Visitors should not see the mechanism in a robot's neck, nor turn its head too far. One part is to deal with both. Datum: the top of the neck plate, on the neck's axis; x points to the robot's left.

- Fixing: two M3 threads in the plate, 34 mm from the axis, at 135° and 315° from x.
- The torso's round opening is 85 mm across, and its top lies 9 mm up. The gap must be covered.
- A bearing housing, 56 mm across, stands inside.
- A steel plate turns with the head, from 42 to 45 mm up. It has two fingers, 12 mm wide, that reach 37 mm forward and back.
- The head turns 60° each way in use and must be stopped at 65°.
- A push on the head can press a finger on its stop with 230 N.
- The head leaves room up to 65 mm high.
- Five a year.

A tube hides the neck, and a lug inside it can stop the head. Printed in PA12 powder and painted black, both are one piece.

The tube is 84 mm outside with a 2.5 mm wall, so it passes the torso's opening and leaves the fingers about 2 mm of room inside. It is 62 mm high. A flare, 98 mm across, begins 9.5 mm up, just above the torso, and covers the gap round the opening.

The stop lug stands on the left, midway between the two fingers. Its faces are cut so that a finger lies flat on one of them at 65° either way. It reaches in to 33 mm from the axis and so overlaps a finger by 4 mm. On the finger's 3 mm thickness, 230 N is about 19 MPa, which PA12 bears. The lug runs from 34 to 47 mm up, above and below the turning plate.

Two small feet, 4 mm thick, take the M3 screws inside the tube.

CAD program (CadQuery, mm):

```python
"""Collar. From the top of the neck plate."""

import cadquery as cq

WAIST_Z = 798
WALL = 2.5
ARM_Y = -10  # the plane of the shoulders, the neck and the torso's seam
TORSO = [(WAIST_Z + 1, -128, 128, -96, 90, 2.8, ARM_Y), (830, -130, 130, -97, 90, 2.8, ARM_Y), (900, -130, 130, -99, 88, 2.8, ARM_Y),
         (980, -132, 132, -112, 92, 2.9, ARM_Y), (1040, -134, 134, -117, 92, 3, ARM_Y), (1095, -134, 134, -102, 84, 3.2, ARM_Y), (1177, -134, 134, -79, 61, 3.4, ARM_Y)]
CHEEK = 3
SHELF_Z = 1165
SHELF_T = 3
NECK_HOUSING_T = 20
NECK_PILLAR_L = 22
NECK_HUB_FLANGE = (28.5, 3)
NECK_BEARING_TOP = SHELF_Z + NECK_PILLAR_L + NECK_HOUSING_T
YOKE_Z = NECK_BEARING_TOP + NECK_HUB_FLANGE[1]
COLLAR_R, COLLAR_FLARE, COLLAR_TOP, COLLAR_SCREW_R, COLLAR_LUG_T = 42, 49, 1230, 34, 4
NECK_STOP, YOKE_FINGER, COLLAR_STOP_R = 65, (12, 37), 33  # each way: a finger of the yoke (width, reach) meets a lug in the collar
CLEAR = {3: 3.4, 4: 4.5, 5: 5.5, 6: 6.6, 8: 9}  # ISO 273, medium


def block(x, y, z):
    """A box from and to in x, y and z."""
    return cq.Workplane("XY").box(x[1] - x[0], y[1] - y[0], z[1] - z[0], centered=False).translate((x[0], y[0], z[0]))


def about(size):
    return -size / 2, size / 2


COLLAR_SCREWS = (135, 315)

foot = SHELF_Z + SHELF_T
flare, top, d = TORSO[-1][0] + 0.5 - foot, COLLAR_TOP - foot, 2 * COLLAR_R
low, high = YOKE_Z - 8 - foot, YOKE_Z + CHEEK + 2 - foot

stop = (
    cq.Workplane("XZ")
    .polyline([(COLLAR_STOP_R, low + 6), (d / 2 - WALL / 2, low), (d / 2 - WALL / 2, high), (COLLAR_STOP_R, high)])
    .close()
    .revolve(360, (0, 0, 0), (0, 1, 0))
)
for way in (1, -1):
    stop = stop.intersect(block((YOKE_FINGER[0] / 2, d), about(d), (low, high)).rotate((0, 0, 0), (0, 0, 1), way * NECK_STOP))

part = (
    cq.Workplane("XZ")
    .moveTo(COLLAR_FLARE, flare + 1.5)
    .lineTo(COLLAR_FLARE, flare)
    .lineTo(d / 2, flare)
    .lineTo(d / 2, 0)
    .lineTo(d / 2 - WALL, 0)
    .lineTo(d / 2 - WALL, top)
    .lineTo(d / 2, top)
    .lineTo(d / 2, flare + 22)
    .tangentArcPoint((COLLAR_FLARE, flare + 1.5), relative=False)
    .close()
    .revolve(360, (0, 0, 0), (0, 1, 0))
    .union(stop)
)
for angle in COLLAR_SCREWS:
    lug = block((COLLAR_SCREW_R - 4.5, COLLAR_R - 1), about(9), (0, COLLAR_LUG_T))
    part = part.union(lug.rotate((0, 0, 0), (0, 0, 1), angle))
screws = (
    cq.Workplane("XY")
    .polarArray(COLLAR_SCREW_R, COLLAR_SCREWS[0], 360, len(COLLAR_SCREWS))
    .circle(CLEAR[3] / 2)
    .extrude(COLLAR_LUG_T)
)

result = part.cut(screws)
```
